Design the upper half of a hinged side wall for a folding charcoal grill. Datum: the hinge between the halves, at mid-length; x along it, y outward, z up.

- Hinge pin: 3 mm, 342 mm long. The lower half has knuckles at |x| = 15.3 to 45.7 and 131.3 to 164.7; its flat inner face lies 2.25 mm inside the pin and leans out 3.7°.
- Rim: 3 mm wire at y = 23.5, z = 69, straight to |x| = 191.5. The wall turns on it.
- End panels prop the wall from inside. Their edges run from y = -2.45 at z = 0 to y = 11.1 at z = 70.
- The two halves are 15° short of straight. They must never reach straight, even when the grill is lifted by its rim.
- The grate may press down with 16 N at mid-length, 5 mm inside the rim wire.
- Up to 500 °C.
- 60,000 a year.

The face leans out 11° to follow the end panels' edges at 0.2 mm. At the top it bends into a ledge, 10.5 mm wide, that reaches out to the rim and carries the grate's middle.

Stamped 0.6 mm stainless 430 does this in one piece. The ledge ends in a curl with 0.3 mm of play round the wire. The curl leaves the die half open and is closed at assembly, since the closed rim cannot be threaded in. It stops at |x| = 191, 0.5 mm short of the rim's corners, so the corners keep the wall from sliding.

Below, three knuckles take the pin: one in the middle and one at |x| = 90.8 to 130.7 on each side. Between them two tongues, 73.5 mm wide, step inward and reach about 12 mm below the pin, behind the lower half. They meet its inner face after 3.8° of straightening, well before 15°. Their tips are rounded to 3 mm for the hand.

CAD program (OpenSCAD, mm):

```openscad
/*
Upper side, drawn with x up its face, y along the wall and z outward.

The origin is at mid-length on the inner side of the face, 2.25 mm inside the axis of the hinge pin.
The BOTTOM, MIDDLE and RIM places are measured from the middle of the grill and from the ground.
*/

$fn = 96;
EPS = 0.01;

THIN = 0.6;  // side walls
BEND_R = 1.2;
CORNER_R = 1;
RELIEF = 1;
TIP_R = 3;  // corners of the tongues, which a hand meets
WIRE = 3;  // rim and hinge pins
PLAY = 0.3;  // of every wire in its seat
CURL_R = (WIRE + PLAY) / 2;
CURL = 300;
AXIS_Z = THIN + CURL_R;  // from the inner face of a side wall to its pins
UPPER_EDGE = 3.5;
END_PLAY = 0.6;  // between knuckles
BOTTOM_Y = 62;
BOTTOM_Z = 59.5;
MIDDLE_Y = 65;
MIDDLE_Z = 105.5;
RIM_X = 199;
RIM_Y = 88.5;
RIM_Z = 174.5;
RIM_R = 7.5;  // the corners keep the rim from sliding in the side curls
MIDDLE_X = 171;
TOP_X = RIM_X - RIM_R - 0.5;
MIDDLE_JOINTS = [15, 46, 90.5, 131, 165];
UPPER_LEAN = 11;
JOGGLE = 45;  // tongues behind the lower side stop a wall short of dead centre
JOGGLE_L = 0.9;
TONGUE_L = 13;
LOWER_LEAN = atan2(MIDDLE_Y - BOTTOM_Y, MIDDLE_Z - BOTTOM_Z);

// Height of the wall's flat part, and the width of its ledge out to the rim wire
BEND_Z = THIN + BEND_R - AXIS_Z;  // from the hinge pin to the axis of the ledge's bend
UPPER_H = (RIM_Z + CURL_R - BEND_R - MIDDLE_Z + BEND_Z * sin(UPPER_LEAN)) / cos(UPPER_LEAN);
UPPER_LEDGE = RIM_Y - MIDDLE_Y - BEND_Z * cos(UPPER_LEAN) - UPPER_H * sin(UPPER_LEAN);

UPPER_FACE = [[UPPER_EDGE, MIDDLE_X], [UPPER_H, TOP_X], [UPPER_H, -TOP_X], [UPPER_EDGE, -MIDDLE_X]];

// A run is a list of straight lengths and of bends [angle, inner radius]
KNUCKLE = [CURL, CURL_R];
TONGUE = [[-JOGGLE, BEND_R], JOGGLE_L, [JOGGLE + UPPER_LEAN - LOWER_LEAN, BEND_R], TONGUE_L];
LEDGE = [[90 - UPPER_LEAN, BEND_R], UPPER_LEDGE, KNUCKLE];

// Tabs between these limits, on both halves of a hinge
function spans(limits, inset = END_PLAY / 2) = [
    for (l = limits)
        let (a = l[0] + inset, b = l[1] - inset)
        each (a == -b ? [[a, b]] : [[-b, -a], [a, b]])
];

// Place [x, z, heading] on the middle of the sheet after part of a step
function advance(at, step, t, part = 1) =
    is_list(step)
    ? let (
        r = sign(step[0]) * (step[1] + t / 2),
        turned = at[2] + part * step[0]
      )
      [at[0] + r * (sin(turned) - sin(at[2])), at[1] + r * (cos(at[2]) - cos(turned)), turned]
    : [at[0] + part * step * cos(at[2]), at[1] + part * step * sin(at[2]), at[2]];

// Places along the middle of the sheet, from the start of step i to the end of the run
function places(at, run, t, i = 0) =
    i == len(run)
    ? [at]
    : let (n = is_list(run[i]) ? ceil(abs(run[i][0]) * $fn / 360) : 1)
      concat(
          [for (k = [0 : n - 1]) advance(at, run[i], t, k / n)],
          places(advance(at, run[i], t), run, t, i + 1)
      );

// Point at a distance to the left of a place on the middle of the sheet
function beside(at, d) = [at[0] - d * sin(at[2]), at[1] + d * cos(at[2])];

// What rounds the two corners at the end of a strip, which ends at x = 0
module tip_cutter(width, r, t) {
    linear_extrude(2 * t, center = true)
        difference() {
            translate([-r, -width / 2 - EPS])
                square([r + EPS, width + 2 * EPS]);
            hull()
                for (y = [-1, 1])
                    translate([-r, y * (width / 2 - r)])
                        circle(r);
        }
}

// Sheet that leaves a flat face at its root, and is bent along the run
module flange(t, root, way, run, where, tip = 0) {
    path = concat([[root - EPS, t / 2, 0]], places([root, t / 2, 0], run, t));
    last = len(path) - 1;
    end = path[last];

    rotate(way)
        for (span = where) {
            width = span[1] - span[0];
            difference() {
                translate([0, span[1], 0])
                    rotate([90, 0, 0])
                        linear_extrude(width)
                            polygon(concat(
                                [for (p = path) beside(p, -t / 2)],
                                [for (i = [last : -1 : 0]) beside(path[i], t / 2)]
                            ));
                if (tip > 0)
                    translate([end[0], span[0] + width / 2, end[1]])
                        rotate([0, -end[2], 0])
                            tip_cutter(width, tip, t);
            }
        }
}

// Flat part of the wall, with rounded corners at the hinge only
module face() {
    linear_extrude(THIN)
        hull() {
            offset(r = CORNER_R)
                offset(delta = -CORNER_R)
                    polygon(UPPER_FACE);
            polygon([UPPER_FACE[1], UPPER_FACE[2], [UPPER_EDGE, 0]]);
        }
}

module upper_side() {
    union() {
        face();

        // The flange at the top of the wall
        flange(THIN, UPPER_H, 0, LEDGE, [[-TOP_X, TOP_X]]);

        // Knuckles
        flange(THIN, -UPPER_EDGE, 180, [UPPER_EDGE, KNUCKLE],
               spans([[-MIDDLE_JOINTS[0], MIDDLE_JOINTS[0]], [MIDDLE_JOINTS[2], MIDDLE_JOINTS[3]]]));

        // Tongues
        flange(THIN, -UPPER_EDGE, 180, TONGUE,
               spans([[MIDDLE_JOINTS[0], MIDDLE_JOINTS[2]]], inset = RELIEF), TIP_R);
    }
}

upper_side();
```
